Under the wrist of a manipulator arm, a cable and two air tubes come out of the link, turn upward and enter a hollow shaft. They need a cover. Datum is the flat underside of the wrist's hub, 100 in diameter. It has three M5 threads, 11 deep, on a 78 circle; one points away from the link. The shaft's end sticks out 2 mm below the datum and its 50 mm lock nut 1.3, and both turn with the head. The lines are 8, 6 and 4 mm thick and lie side by side over 19 mm. They leave the link through a hole in its flat underside, 8 above the datum and 65 to 135 from the shaft's axis. They arrive from the link's side about 14 mm below the datum. At the arm's lowest the floor is 74 below the datum, and I want at least 40 of that left free.

The cap gets scraped by pallets. It comes off whenever a line is replaced. Forty a year.

The cap is a shallow cup with a tail toward the link, so it is milled from 25 mm 6061-T6 plate, which is light and stands scraping without paint. The cup is 92 across, inside the hub's 100, and 24 high, which leaves 50 mm to the floor.

Inside, a 58 mm room clears the turning 50 mm nut by 4 all round. The floor is 3 thick, so the lines have 19 mm of height below the shaft in which to turn upward.

A slot 24 wide is milled through the wall on the link's side, down to the floor. It passes the 19 mm of lines side by side, and because it is open at the top, the cap comes off without unthreading them.

A round cup alone doesn't cover the lines all the way. Between the link's hole and the cup about 60 mm of them hang bare, as low as 18 below the datum, where a pallet's edge can tear them. So the slot runs on through a tail, with the cup's 3 mm floor and a 6 mm wall on each side. The tail reaches 140 from the shaft's axis, 5 past the end of the hole, and is open there, so that water runs out. Its walls are as high as the cup's and end 8 below the link, a gap that a pallet's boards, about 20 thick, can't enter. A knock of 1 kN from below at the tail's end gives about 70 MPa where it meets the cup, and 6061-T6 bears 240.

Three M5 screws go up through the 17 mm wall, one opposite the slot and two beside it. Their heads sit in recesses 8 deep, where pallets can't reach them. The cap is tumbled to take off sharp edges.

CAD program (CadQuery, mm):

```python
"""Wrist cap. Its underside lies on z = 0 and its rim meets the hub, the brief's datum, at z = 24; the link is toward -x."""

import cadquery as cq

LEAD_IN = 1
CAP_D, CAP_H, CAP_ROOM, CAP_FLOOR, CAP_BOLT_R, WAY_W = 92, 24, 58, 3, 39, 24
TAIL_L, TAIL_WALL = 140, 6  # from the shaft's axis to just past the link's hole, and the wall on each side of the cable way
CLEAR = {3: 3.4, 4: 4.5, 5: 5.5, 6: 6.6, 8: 9, 10: 11, 12: 13.5}
CAP_HEAD = {3: 5.5, 4: 7, 5: 8.5, 6: 10, 8: 13, 10: 16, 12: 18}

# half section of the cup, from (radius, height) corners
WRIST_CAP = [
    (0, 0),
    (CAP_D / 2 - LEAD_IN, 0),
    (CAP_D / 2, LEAD_IN),
    (CAP_D / 2, CAP_H),
    (CAP_ROOM / 2 + LEAD_IN, CAP_H),
    (CAP_ROOM / 2, CAP_H - LEAD_IN),
    (CAP_ROOM / 2, CAP_FLOOR),
    (0, CAP_FLOOR),
]

cap = cq.Workplane("XZ").polyline(WRIST_CAP).close().revolve(360, (0, 0, 0), (0, 1, 0))

# the tail starts inside the cup's wall; the radius that the cutter leaves in the corners between them isn't drawn
tail = cq.Workplane("XY", origin=(-TAIL_L, 0, 0)).box(
    TAIL_L - CAP_BOLT_R, WAY_W + 2 * TAIL_WALL, CAP_H, centered=(False, True, False)
)
# cable way
way = cq.Workplane("XY", origin=(-TAIL_L - 1, 0, CAP_FLOOR)).box(
    TAIL_L + 1, WAY_W, CAP_H - CAP_FLOOR, centered=(False, True, False)
)
cap = cap.union(tail).cut(way)

# bolt holes, with the heads recessed into the underside
result = (
    cap.faces("<Z")
    .workplane(origin=(0, 0, 0))
    .polarArray(CAP_BOLT_R, 0, 360, 3)
    .cboreHole(CLEAR[5], CAP_HEAD[5] + 1, 8)
)
```
